Chips and elbows must stay off the guide on a measuring machine's side beam. Design the fixed cover over its outside and top. Two a machine, 400 a year.

Datum: middle of the beam's top, x outward, y along it, z up.
- Length 1,274, between two end mouldings. Their outline: outer face x = 56.5, top z = 140, then from x = −19 down and inward at 60° to the horizontal. Outer corners have 8 mm radii. The cover should run on flush.
- Pleated bellows lie 3 mm under that slope and end at z = 127.6. Their upper edge must be hidden.
- Fixing: M4 threads at y = ±408, z = 8, in blocks whose outer faces are at x = 54.5.
- Stays near both ends, which may back it, reach x = 54.2 and z = 137.7.
- Drive and cables reach z = 130.
- The moving bridge's own cover passes over the top, from z = 144 up.

It comes off for service, is visible and white, and people lean on it.

A constant outline over 1,274 mm is a folded sheet: 2 mm aluminium 5052, laser-cut and bent, then powder coated white. It is light enough to lift off by hand and doesn't rust where the coating is chipped.

At the full 1,274 mm it would have no play between the mouldings, and the coating on both ends adds about 0.15 mm. So it is cut to 1,273 mm, which leaves some 0.4 mm at each end.

The outer wall runs from z = −10 to the top at 140, so its lower edge overlaps the beam's side. Both upper bends have 6 mm inside radii, which gives the mouldings' 8 mm outside. The roof's underside at 138 leaves 8 mm over the cables.

The inner edge folds down the 60° slope to z = 121. It covers the top 9 mm of the bellows' width, and with 2 mm of sheet over bellows sunk by 3 mm it leaves 1 mm for them to slide.

Only two screws hold it, through 4.5 mm holes low on the outside, where they are easy to reach. But the inner edge, whose lowest point is at z = 120, must rise by 18 mm to pass over the stays, and the bridge's cover leaves only 4 mm: that cover has to come off first. The stays take the push when somebody leans on it.

The part in build123d (millimetres):

```python
"""Way cover."""

import math
from functools import cache
from build123d import *

COVER_T = 2
HALF_WIDTH = 416.5
BEAM_X = 360
BEAM_L = 1274
COVER_L = BEAM_L - 1  # play between the end mouldings, for the coating and the cut
ROOF_H, ROOF_IN, SLOPE, ROOF_R = 140, 341, 60, 6  # heights from the beam's top
LIP_H = 121
COVER_FOOT = -10
COVER_SCREW_Y = 408
COVER_SCREW_H = 8
CLEAR = {3: 3.4, 4: 4.5, 5: 5.5, 6: 6.6, 10: 11}
RIGHT = (1, 0, 0)
BACK = (0, 1, 0)
UP = (0, 0, 1)
BOTH = (-1, 1)
CUT = Mode.SUBTRACT


def tan(degrees):
    return math.tan(math.radians(degrees))


def facing(point, way):
    """A place at point whose z axis points that way."""
    return Location(Plane(point, z_dir=way))


def outline(points):
    """A sketch through corners (u, v) or (u, v, radius)."""
    if sum(a[0] * b[1] - a[1] * b[0] for a, b in zip(points, [*points[1:], points[0]])) < 0:
        points = points[::-1]
    with BuildSketch() as sketch:
        Polygon(*[p[:2] for p in points], align=None)
        for p in points:
            if p[2:] and p[2]:
                fillet(sketch.vertices().sort_by_distance((*p[:2], 0))[0], p[2])
    return sketch.sketch


def beside(points, gap):
    """The corners of a line that runs gap to the left of the given one; their radii follow."""
    ways = [(Vector(*b[:2]) - Vector(*a[:2])).normalized() for a, b in zip(points, points[1:])]
    moved = []
    for p, a, b in zip(points, [ways[0], *ways], [*ways, ways[-1]]):
        shift = Vector(-a.Y - b.Y, a.X + b.X) * (gap / (1 + a.dot(b)))
        moved.append((p[0] + shift.X, p[1] + shift.Y, p[2] - gap * math.copysign(1, a.cross(b).Z) if p[2:] and p[2] else 0))
    return moved


def folded(points, t):
    """The section of a folded sheet: its metal lies left of the points, and a third number is an inside radius other than t."""
    face = [points[0]]
    for a, p, b in zip(points, points[1:], points[2:]):
        turns_left = (p[0] - a[0]) * (b[1] - p[1]) > (p[1] - a[1]) * (b[0] - p[0])
        face.append((*p[:2], (p[2] if p[2:] else t) + t * turns_left))
    face.append(points[-1])
    return outline(face + beside(face, t)[::-1])


def prism(sketch, axis, start, end, mode=Mode.ADD):
    """Extrudes a sketch in (y, z), (x, z) or (x, y) along the axis x, y or z."""
    plane, way = {"x": (Plane.YZ.offset(start), RIGHT), "y": (Plane.XZ.offset(-start), BACK), "z": (Plane.XY.offset(start), UP)}[axis]
    extrude(plane * sketch, amount=end - start, dir=way, mode=mode)


def pegs(points, way, d, length, mode=Mode.ADD):
    with Locations(*[facing(p, way) for p in points]):
        Cylinder(d / 2, length, align=(Align.CENTER, Align.CENTER, Align.MIN), mode=mode)


def holes(points, way, d, depth):
    """Holes in a face that looks that way."""
    pegs(points, -Vector(way), d, depth, CUT)


def slope_x(height, under=0):
    """How far out the side cover's slope lies at a height above the beam, or a face that far under it."""
    return ROOF_IN - (ROOF_H - height) / tan(SLOPE) + under / math.sin(math.radians(SLOPE))


@cache
def make_way_cover():
    """From the middle of the beam's top: x outward, y along it, z up. HALF_WIDTH, BEAM_X, ROOF_IN and slope_x count from the machine's middle."""
    out = HALF_WIDTH - BEAM_X
    with BuildPart() as cover:
        prism(folded([(out, COVER_FOOT), (out, ROOF_H, ROOF_R), (ROOF_IN - BEAM_X, ROOF_H, ROOF_R), (slope_x(LIP_H) - BEAM_X, LIP_H)], COVER_T), "y", -COVER_L / 2, COVER_L / 2)
        holes([(out, s * COVER_SCREW_Y, COVER_SCREW_H) for s in BOTH], RIGHT, CLEAR[4], COVER_T)
    return cover.part


result = make_way_cover()
```
